Small gear motors drive a robot vacuum's two wheels and its side brush. This part is the middle step in all three, so 900,000 are needed a year.

- It turns freely on a fixed steel pin of 2 mm. Its ends run between two 5 mm bosses, 7.4 mm apart. Measure levels from its lower face, which lies 0.1 mm above the lower boss.
- Driven by: a pinion of 12 teeth, module 0.5, shift +0.3, centre distance 15.0 mm, present from -0.5 to 3.5 mm. Reduce by 4:1.
- Drives: a gear of 52 teeth, module 0.6, shift -0.3, centre distance 19.2 mm, present from 4.2 to 7.2 mm. Reduce by 4.33:1.
- Pressure angle 20°.
- Up to 0.042 N m, at 1,250 rpm in use.
- Grease for life, no later service.

The ratios give 48 teeth below and 12 above, moulded as one piece of acetal, so nothing has to be pressed together and the two sets of teeth can't slip.

The torque is four times the motor's here, which is why the upper teeth are of the larger module. They carry 0.042 / 0.0036 = 12 N on 3 mm of width, about 22 MPa with a form factor of 0.3. Shifts of -0.3 on the wheel and +0.3 on the pinion fit the centre distances, and keep the 12 teeth from being undercut.

The wheel is 2.8 mm thick and the whole gear 7.2, which leaves 0.2 mm of end play. The bore is 2.15 mm, for a free fit on the pin, with a chamfer at its lower end.

A ring 0.9 mm deep is taken out of the lower face, so the web is nearer the rim's thickness and the wheel shrinks more evenly. The gate lies on the hub at a radius of 3.4 mm, outside the ring that rubs on the boss.

The part in build123d (millimetres):

```python
"""First gear."""

import math
from build123d import *

DRAFT = 0.6
SIDES = (1, -1)  # left, right
FIRST_WHEEL = (48, 0.5, -0.3)
MIDDLE_PINION = (12, 0.6, 0.3)
BACKLASH = 0.08  # taken off each tooth, in modules
GEAR_STACK = 7.2
PIN_BORE = 2.15


def toward(point, distance, angle):
    return point[0] + distance * math.cos(math.radians(angle)), point[1] + distance * math.sin(math.radians(angle))


def disc(at, radius):
    with BuildSketch() as sketch:
        with Locations(at[:2]):
            Circle(radius)
    return sketch.sketch


def prism(shape, root, tip, angle=DRAFT):
    """The outline at the level root, drawn to the level tip and narrowing on the way."""
    way = (0, 0, math.copysign(1, tip - root))
    with BuildPart() as body:
        extrude(Pos(0, 0, root) * shape, abs(tip - root), way)
        if angle:
            draft([f for f in body.faces() if abs(f.normal_at().Z) < 0.5], Plane((0, 0, root), z_dir=way), angle)
    return body.part


def slab(shape, z0, z1):
    return prism(shape, z0, z1, 0)


def peg(at, diameter, root, tip, angle=DRAFT):
    """A drafted pin or blind hole, of that diameter at its root."""
    return prism(disc(at, diameter / 2), root, tip, angle)


def rod(at, diameter, z0, z1):
    return slab(disc(at, diameter / 2), z0, z1)


def lead_in(at, diameter, mouth, way):
    """The chamfer of a bore that runs that way along z."""
    return peg(at, diameter + 0.6, mouth, mouth + way * 0.5, 45)


def gear_outline(gear):
    """Involute teeth of 20 degrees, the first on the x axis."""
    teeth, module, shift = gear
    pitch, pressure = module * teeth / 2, math.radians(20)
    base, root, tip = pitch * math.cos(pressure), pitch - module * (1.25 - shift), pitch + module * (1 + shift)
    involute = lambda angle: math.tan(angle) - angle
    half = lambda r: math.degrees((math.pi / 2 + 2 * shift * math.tan(pressure) - BACKLASH) / teeth + involute(pressure)
        - involute(math.acos(min(base / r, 1))))
    low = base if base > root + 0.2 * module else root
    edges = []
    for k in range(teeth):
        middle = 360 * k / teeth
        point = lambda r, side, middle=middle: toward((0, 0), r, middle + side * half(r))
        for side in SIDES:
            edges.append(Edge.make_three_point_arc(point(low, side), point(0.55 * low + 0.45 * tip, side), point(tip, side)))
            if low > root:
                edges.append(Edge.make_line(point(root, side), point(low, side)))
        edges.append(Edge.make_three_point_arc(point(tip, -1), point(tip, 0), point(tip, 1)))
        edges.append(Edge.make_line(point(root, 1), point(root, -1, middle + 360 / teeth)))
    face = Face(Wire(edges))
    return face if face.normal_at().Z > 0 else -face


ORIGIN = (0, 0)

with BuildPart() as gear:
    add([slab(gear_outline(FIRST_WHEEL), 0, 2.8), slab(gear_outline(MIDDLE_PINION), 2.8, GEAR_STACK)])
    add([slab(disc(ORIGIN, 9.6) - disc(ORIGIN, 4), 0, 0.9), rod(ORIGIN, PIN_BORE, 0, GEAR_STACK), lead_in(ORIGIN, PIN_BORE, 0, 1)], mode=Mode.SUBTRACT)

result = gear.part
```
